- Gives a jack stud its thread in the underside of a steel tube beam. The stud presses down on a coil's support block and is set once, at assembly.
- Datum: the beam's underside, on the stud's axis.
- Beam: wall 5 mm, hole 18. Nothing inside the tube can be reached with a tool.
- Inside the tube, a cross spacer lies 15.5 above the datum at some positions.
- Below, the block's top is 25 under the datum. That space also takes a lock nut 6 high and the stud's spanner flats, 8 high.
- Stud: ISO M12, 38 long, standing on the block.
- Load: 4 kN upward from the stud, lasting for the life of the unit. The lock nut's torque must not turn the part.
- Indoors, dusty, −25 to 40 °C.
- 12 in a unit, 3600 a year.

A thread cut straight into the beam would have 5 / 1.75 = 2.9 pitches. This bush is 13 long over all and gives 13 / 1.75 = 7.4.

It goes in from below, so the stud's push seats it harder. A 24 mm flange, 3 thick, takes the load on the beam's underside: 4000 / (π/4 × (24² − 18²)) = 20 MPa. The press fit therefore only has to stop the bush from turning or dropping out. For that the body is knurled to 18.1 for the 18 hole, with a 1 mm lead-in chamfer.

The body reaches 10 into the tube, short of the spacer at 15.5. Below the beam, flange, nut and spanner flats add up to 3 + 6 + 8 = 17 of the 25 available, which leaves 8 between nut and flats. Not all of that can be used for setting: the stud ends 38 − 25 = 13 above the datum, so under a spacer it can rise only 15.5 − 13 = 2.5. A block that stands higher than that needs a shorter stud.

All its surfaces are round about one axis, so it is turned from bar in free-cutting steel and zinc plated.

CAD program (FreeCAD, mm):

```python
"""Jack bush. Its flange bears on the beam's underside, z = 0, and takes the stud's thrust."""

import FreeCAD as App
import Part
from FreeCAD import Vector

JACK_M = 12
BUSH_FLANGE_D = 24
BUSH_FLANGE_T = 3
BUSH_D = 18.1
BUSH_L = 10
BUSH_LEAD_IN = 1

bush = Part.makeCylinder(BUSH_D / 2, BUSH_L)
top_edges = [e for e in bush.Edges if e.CenterOfMass.z > BUSH_L - 0.01]
bush = bush.makeChamfer(BUSH_LEAD_IN, top_edges)
flange = Part.makeCylinder(BUSH_FLANGE_D / 2, BUSH_FLANGE_T, Vector(0, 0, -BUSH_FLANGE_T))
hole = Part.makeCylinder(JACK_M / 2, BUSH_FLANGE_T + BUSH_L + 2, Vector(0, 0, -BUSH_FLANGE_T - 1))

result = bush.fuse(flange).cut(hole).removeSplitter()
Part.show(result)
```
